- Five extension springs hook under this part and hold up a table's deck.
- Datum: its axis, midway between two carriage plates.
- The plates are 5 mm thick with inner faces 418 mm apart. Each has a round-ended notch 16.5 mm wide, and the springs pull the part up into it.
- Springs: at the middle and at 64 and 128 mm each side. Wire 3.3 mm; hooks 21 mm inside diameter, in planes square to the axis. Each pulls up with 26 N to 179 N.
- Hooks must keep their places while the deck moves, and come off by hand.
- A cross plate lies 45 mm behind the axis.
- About 100,000 strokes, indoors. 600 a year.

A round rod suits both the notches and the hooks. At 16 mm it enters the notches with 0.5 mm of play and passes easily through a 21 mm hook. It is 428 mm long, flush with the plates' outer faces, and is welded there.

Five grooves on the underside hold the hooks at 64 mm pitch. Each is 2 mm deep, with a 2.5 mm radius for the 3.3 mm wire, and follows the hook's curve, so the wire lies along it instead of on one point.

At full stroke the bending moment in the middle is 60 N·m, taking the ends as free to turn. The grooved section there has about 304 mm³, which makes 197 MPa. Mild steel would leave little margin, so I use S355, which also welds well. The rod is sawn, and the grooves are milled with it lying in vee blocks.

The part in FreeCAD (millimetres):

```python
"""Front lower bar."""

import FreeCAD as App
import Part
from FreeCAD import Vector

CHEEK_T = 5
EYE_D = 21  # inside: each spring's lower end coil is drawn in to a small eye, open as a hook
SPRING_PITCH = 64
FRONT_X = [i * SPRING_PITCH for i in range(-2, 3)]
SADDLE, SADDLE_R = 2, 2.5  # each eye lies in a groove that follows its curve
ARM_X = 209
FRONT_BAR_D, FRONT_BAR_L = 16, 2 * (ARM_X + CHEEK_T)


def rod(d, length):
    return Part.makeCylinder(d / 2, length, Vector(-length / 2, 0, 0), Vector(1, 0, 0))


def saddles(d, side, places=FRONT_X):
    """The grooves for the springs' eyes, on top of a rod (side 1) or under it (-1)."""
    z = side * (d / 2 - SADDLE - EYE_D / 2)
    return [
        Part.makeTorus(EYE_D / 2 + SADDLE_R, SADDLE_R, Vector(x, 0, z), Vector(1, 0, 0))
        for x in places
    ]


result = rod(FRONT_BAR_D, FRONT_BAR_L).cut(saddles(FRONT_BAR_D, -1))
Part.show(result)
```
